Where a 6 mm lead leaves the side of a servo motor, lint and oil mist have to stay out, and a cable tie inside must have something soft to bear on when the lead is pulled with 50 N. A rigid clamp, 31 mm wide and 14 mm long, is screwed on 1 mm off the motor's side by two M2.5 screws 24 mm apart; the lead runs along the motor, 6.8 mm above the clamp's foot, and leaves through a notch in its 1.7 mm end wall, 8.2 mm wide, 10.7 mm high and open at the foot. Under the clamp, the wires come out of an opening up to 15 mm wide and 8 to 9 mm long, a little off its centre away from the notch. The yearly need is 40,000.

Two leaks have to be closed, under the clamp and round the lead, and one rubber piece does both. NBR stands the oil mist.

The flat pad is 1.2 mm thick and is squeezed to the 1 mm gap. It has a 14 by 8.6 mm window for the wires and two holes for the screws. An upright bush rises from its end into the clamp's notch.

The bush's neck is 8.6 mm wide with a 5.7 mm hole. Between the 6 mm lead and the 8.2 mm notch, its wall goes from 1.45 to 1.1 mm, about a quarter less, so it grips and seals. Lips on both sides of the clamp's wall keep it in place, and the inner one takes the push of the cable tie.

It is pressed in a mould that parts under the pad, with a side pin for the lead's hole.

The part in OpenSCAD (millimetres):

```openscad
// Grommet.

$fn = 96;

CLAMP_W = 31;
CLAMP_L = 14;
HUMP_H = 12.5;
CLAMP_WALL = 1.7;
CLAMP_PITCH = 24;
CLAMP_HOLE_D = 2.9;
LEAD_H = 6.8;
PAD_T = 1.2;
PAD_WINDOW = [14, 8.6];
PAD_WINDOW_AT = -1.2;
GROMMET_W = 11;
GROMMET_H = 12;
GROMMET_R = 4.5;
GROMMET_LIP = 1.2;
NECK_W = 8.6;
ARCH_DRAFT = 3.2;
GROMMET_BORE = 5.7;

end = CLAMP_L / 2;
inside = end - CLAMP_WALL - 0.3;
eps = 0.01;

function lean(height, angle) = height * tan(angle);

module rounded_rectangle(size, r) {
    offset(r = r)
        square([size[0] - 2 * r, size[1] - 2 * r], center = true);
}

// An outline standing on the x axis, with rounded shoulders and a little draft.
module arch(width, height, radius) {
    flare = lean(height, ARCH_DRAFT);
    foot_w = width + flare;
    shoulder = (width - flare) / 2 - radius * tan((90 - ARCH_DRAFT) / 2);
    hull() {
        translate([-foot_w / 2, 0])
            square([foot_w, eps / 100]);
        for (x = [-shoulder, shoulder])
            translate([x, height - radius])
                circle(r = radius);
    }
}

// The grommet's neck.
module neck() {
    arch(NECK_W, HUMP_H - CLAMP_WALL + 0.1, NECK_W / 2 - 0.3);
}

module pad() {
    translate([0, 0, -PAD_T])
        linear_extrude(PAD_T)
            difference() {
                rounded_rectangle([CLAMP_W, CLAMP_L], 0.5);
                translate([0, PAD_WINDOW_AT])
                    rounded_rectangle(PAD_WINDOW, 2);
                for (x = [-CLAMP_PITCH / 2, CLAMP_PITCH / 2])
                    translate([x, 0])
                        circle(d = CLAMP_HOLE_D);
            }
}

// A pad under the clamp with an upright bush; drawn unsqueezed.
module grommet() {
    difference() {
        union() {
            pad();
            // outer lip
            translate([0, end, -PAD_T])
                rotate([90, 0, 180])
                    linear_extrude(GROMMET_LIP)
                        arch(GROMMET_W, GROMMET_H + PAD_T, GROMMET_R);
            translate([0, end, 0])
                rotate([90, 0, 0])
                    linear_extrude(end - inside)
                        neck();
            // inner lip
            translate([0, inside, 0])
                rotate([90, 0, 0])
                    linear_extrude(GROMMET_LIP - 0.3)
                        arch(GROMMET_W - 0.6, HUMP_H - CLAMP_WALL, GROMMET_R);
        }
        // bore for the lead
        translate([0, end + GROMMET_LIP + eps, LEAD_H])
            rotate([90, 0, 0])
                cylinder(d = GROMMET_BORE, h = CLAMP_WALL + 2 * GROMMET_LIP + 2 * eps);
    }
}

grommet();
```
